- Holds the outer ring of a servo motor's front bearing in its flange, against 147 N of thrust from the shaft.
- Bearing: 47 outside, 14 wide. Its outer ring is solid from 41 outward; seal and inner ring lie inside that and must stay free.
- Flange: its boss, about 53 across, ends 0.2 short of the bearing's rear face. Around it is a bore of 67.
- Three M3 screws come from the front, at radius 29.5 and 90, 210 and 330 degrees. Their tips reach 3 mm past the bearing's rear face. Nothing can be reached from behind.
- The stator's winding starts 5 mm behind the bearing.
- 5,000 a year, dry inside the motor.

A flat ring does the whole job, so it is blanked from DC01 sheet, drilled and tapped in a jig, and zinc plated.

The bore is 41, which puts 3 mm of the ring's width on the bearing's outer ring and none on the seal. The outside is 66, so it drops into the 67 bore with 0.5 to spare all round.

Since nobody can hold a nut behind it, the ring itself carries the three M3 threads. At 3 mm thick it gives six turns of thread, and each screw sees only 147 / 3 = 49 N of thrust. That thickness also matches the screws' reach, and leaves 2 mm to the winding.

Because the boss ends 0.2 short, the screws pull the ring onto the bearing and not onto the flange.

The model, in CadQuery:

```python
"""Bearing retainer."""

import math
import cadquery as cq

BEARING_LIP_D = 41
RETAINER_D, RETAINER_T, RETAINER_SCREW_R = 66, 3, 29.5
RETAINER_ANGLES = (90, 210, 330)


def polar(r, angle):
    return r * math.cos(math.radians(angle)), r * math.sin(math.radians(angle))


RETAINER_SCREWS = [polar(RETAINER_SCREW_R, a) for a in RETAINER_ANGLES]

result = (
    cq.Workplane("XY")
    .circle(RETAINER_D / 2)
    .circle(BEARING_LIP_D / 2)
    .pushPoints(RETAINER_SCREWS)
    .circle(3 / 2)
    .extrude(RETAINER_T)
)
```
